Design the lower shelf of a rolling printer stand. It carries 8 kg of paper, including an A4 ream (297 x 210 mm) that should fit either way round, and it also spaces and steadies the two steel side frames. From the shelf's centre, the frames' inner faces are at x = -182.5 and +182.5 mm. At each end, two M6 bolts come in level with the shelf's mid-height at y = -142.5 and +142.5 mm, reach 33.4 mm past the frame's face and must pull with 1,250 N each. The frames' rails are 15 mm high and lie level with the shelf. Fittings may show underneath but not on top. The customer assembles it indoors. We make 30,000 a year, cheaply, and can only edge straight sides.

The shelf is 15 mm faced MDF, as high as the rails that its ends press against. It is routed to 363 x 308 mm, and 1 mm edge bands make it 365 x 310 mm: the exact distance between the frames, and deep enough for a ream either way.

The bolts lie only 12.5 mm from the finished long edges, where a screw cutting into the board's end could split it. Each bolt therefore pulls on a steel cross dowel, 10 mm in diameter and 12 mm long. The dowel's 10.2 mm hole is bored 12 mm deep from below, 28 mm from the finished end, and leaves 3 mm of board on top. The dowel's thread is off-centre, 7.5 mm from its slotted end and 4.5 mm from the other. That other end goes in first, so the hole's floor sets the thread at the board's mid-height. The dowel bears on about 87 mm², or 14 MPa at 1,250 N.

The bolt holes are 6.5 mm wide and run 42 mm into the core, so the bolt's tip never touches bottom. They are bored last, through band and board together, so that they line up.

The model, in CadQuery:

```python
"""Shelf board."""

import cadquery as cq

TUBE = 15
RAIL_L = 270
BOARD_T, BOARD_D = 15, 310
SHELF_W = 365
BAND_T = 1
CORE_D = BOARD_D - 2 * BAND_T
DOWEL_IN = 28  # end of the shelf to its cross dowels
DOWEL_HOLE_D = 10.2
BOLT_HOLE_D, BOLT_HOLE_DEPTH = 6.5, 42
DOWEL_L = 12
LEG_Y = (RAIL_L + TUBE) / 2

board = (
    cq.Workplane("XY")
    .box(SHELF_W - 2 * BAND_T, CORE_D, BOARD_T)
    .faces("<Z")
    .workplane(origin=(0, 0, 0))
    .rarray(SHELF_W - 2 * DOWEL_IN, 2 * LEG_Y, 2, 2)
    .hole(DOWEL_HOLE_D, DOWEL_L)
)
for end in ("<X", ">X"):
    board = (
        board.faces(end)
        .workplane(origin=(0, 0, 0))
        .pushPoints([(-LEG_Y, 0), (LEG_Y, 0)])
        .hole(BOLT_HOLE_D, BOLT_HOLE_DEPTH)
    )

result = board
```
